A hollow shaft carries a robot joint's rotor at 3,000 rpm and drives the reducer. z runs rearward from the reducer input's end face.

- Input: 42 mm across, bore 29 mm, six M3 threads on a 35 mm circle.
- Rotor: bore 52 mm, z 1 to 28, glued; 2.4 N m.
- Rear bearing: 50 mm bore, z 33.5 to 40.5, tight on the shaft.
- Brake disc: 48 mm bore with two flats 46 mm apart, slides, z 42.5 to 49.5; 2 N m.
- Encoder ring: 46 mm bore, z 59.5 to 63.5, adjustable by 0.5 mm each way.
- Inside, a 27 mm cable tube runs through. Its bearing (25 × 42 × 9 mm) sits at z 49 to 58, pressed in from the rear.
- The tube has its own encoder ring, 39 mm across, level with the first; its radial set screw must be reachable.
- 9,000 a year.

Two bearings sit on this piece, one outside and one inside, so I turn it from C45 steel, which expands as they do.

The diameters fall from front to rear, so that each part slides on over the last: a 56 mm collar as the rotor's stop, 51.97 mm for the rotor, 50.01 mm for the bearing, 47.95 mm for the brake and 45.98 mm for the encoder ring. Two flats 46 mm apart drive the brake disc and let it slide.

At the front a 42.03 mm recess, 5 mm deep, centres the shaft on the input. A 4 mm web takes the six M3 screws, and 2.4 N m asks only 23 N of each. The 41 mm bore behind gives room for their heads and a driver.

The inner bearing's seat is 41.98 mm, held to JS6. The mouth opens to 43 mm for the tube's encoder ring, and a 3 mm notch in the rim lets a key reach its set screw. The outer encoder ring covers that notch, so the tube's ring is set and locked first.

CAD program (CadQuery, mm):

```python
"""Large rotor shaft. Hollow shaft: screwed to the reducer's input, with the rotor bonded on, two flats for the brake disc, and the cable tube's bearing in its rear end.
z = 0 is the front face of the joint's housing; the reducer input's end face, the brief's datum, lies at z = 56."""

import cadquery as cq

LEAD = 0.5  # lead-in chamfer
PLAY = 0.03  # of a pilot in its seat, on the diameter
BEARING_TIGHT = 0.01  # of a bearing's spinning ring on the rotor shaft (k5)
RING_PLAY = 0.02  # of the seats on which an encoder ring, or the tube bearing's inner ring, slides
CLEARANCE = {2: 2.4, 2.5: 2.9, 3: 3.4, 4: 4.5, 8: 9}
INPUT_SCREWS = 6  # rotor shaft to reducer
RING_T = 4
RING_TRAVEL = 0.5
KEY_NOTCH = 3


class Joint:
    """Sizes of one joint. z runs from the housing's front face to the cap, x toward the side port."""

    def __init_subclass__(s):
        s.seat = s.out_z + s.out_height  # the reducer's flange bears here
        s.input_end = s.seat + s.input_depth
        s.rotor_z = s.input_end + s.rotor_step
        s.stack_z = s.rotor_z + 2  # the magnets stand 2 mm out at each end
        s.wall_z = s.stack_z + s.stack + s.winding + 2  # inside of the motor housing's end wall
        s.brake_z = s.wall_z + s.end_wall
        s.bearing_z = s.brake_z - s.bearing[2] - (s.end_wall - s.bearing[2]) / 2
        s.brake_top = s.brake_z + s.brake_l
        s.ring_z = s.brake_top + 1
        s.tube_bearing_z = s.ring_z - RING_TRAVEL - 1 - s.tube_bearing[2]


class Large(Joint):
    """J1, J2 and J3."""

    out_z, out_height = 1.5, 21  # reducer
    hollow, input_d, input_pcd, input_depth = 29, 42, 35, 33.5
    end_wall = 7  # motor housing
    stack, winding, rotor_bore = 23, 5.5, 52  # motor
    rotor_step, shaft_collar, shaft_web, shaft_bore, shaft_mouth = 1, 56, 4, 41, 43  # rotor shaft
    input_m, input_pilot = 3, 5
    bearing, tube_bearing = (50, 65, 7), (25, 42, 9)  # 6810 on the rotor shaft, 6905 in it
    tube_bearing_tight = 0.02  # the middle of its seat's band lies so far under the ring's size
    brake_l, brake_bore, brake_flats = 18, 48, 46


def rotor_shaft_outline(s):
    collar, rotor, bearing, brake, ring = s.shaft_collar / 2, (s.rotor_bore - PLAY) / 2, (s.bearing[0] + BEARING_TIGHT) / 2, (s.brake_bore - 0.05) / 2, (s.brake_flats - RING_PLAY) / 2
    front, end, pilot, bore, seat = s.input_end - s.input_pilot, s.ring_z + RING_T, (s.input_d + PLAY) / 2, s.shaft_bore / 2, (s.tube_bearing[1] - s.tube_bearing_tight) / 2
    low, seat_end = s.ring_z - RING_TRAVEL, s.tube_bearing_z + s.tube_bearing[2]
    outside = [(collar - LEAD, front), (collar, front + LEAD), (collar, s.rotor_z), (rotor, s.rotor_z), (rotor, s.bearing_z - 0.3), (rotor - 0.3, s.bearing_z), (bearing, s.bearing_z),
               (bearing, s.brake_z), (brake, s.brake_z + 1), (brake, low - 0.3), (brake - 0.3, low), (ring, low), (ring, end - 0.3), (ring - 0.3, end)]
    inside = [(pilot + LEAD, front), (pilot, front + LEAD), (pilot, s.input_end), (s.hollow / 2, s.input_end), (s.hollow / 2, s.input_end + s.shaft_web), (bore, s.input_end + s.shaft_web),
              (bore, s.tube_bearing_z), (seat, s.tube_bearing_z), (seat, seat_end), (s.shaft_mouth / 2, low), (s.shaft_mouth / 2, end)]
    return outside, inside


s = Large

outside, inside = rotor_shaft_outline(s)
shaft = cq.Workplane("XZ").polyline(outside + inside[::-1]).close().revolve(360, (0, 0, 0), (0, 1, 0))

screw_holes = (
    cq.Workplane("XY", origin=(0, 0, s.input_end))
    .polarArray(s.input_pcd / 2, 0, 360, INPUT_SCREWS)
    .circle(CLEARANCE[s.input_m] / 2)
    .extrude(s.shaft_web)
)
flats = (
    cq.Workplane("XY", origin=(0, 0, s.brake_z + 1))
    .polarArray(s.brake_flats / 2 + 1.5, 0, 360, 2)
    .rect(3, s.brake_bore)
    .extrude(s.brake_l + RING_T)
)
notch = cq.Workplane("XY", origin=(0, 0, s.ring_z)).box(s.brake_bore, KEY_NOTCH, RING_T, centered=(False, True, False))

result = shaft.cut(screw_holes).cut(flats).cut(notch)
```
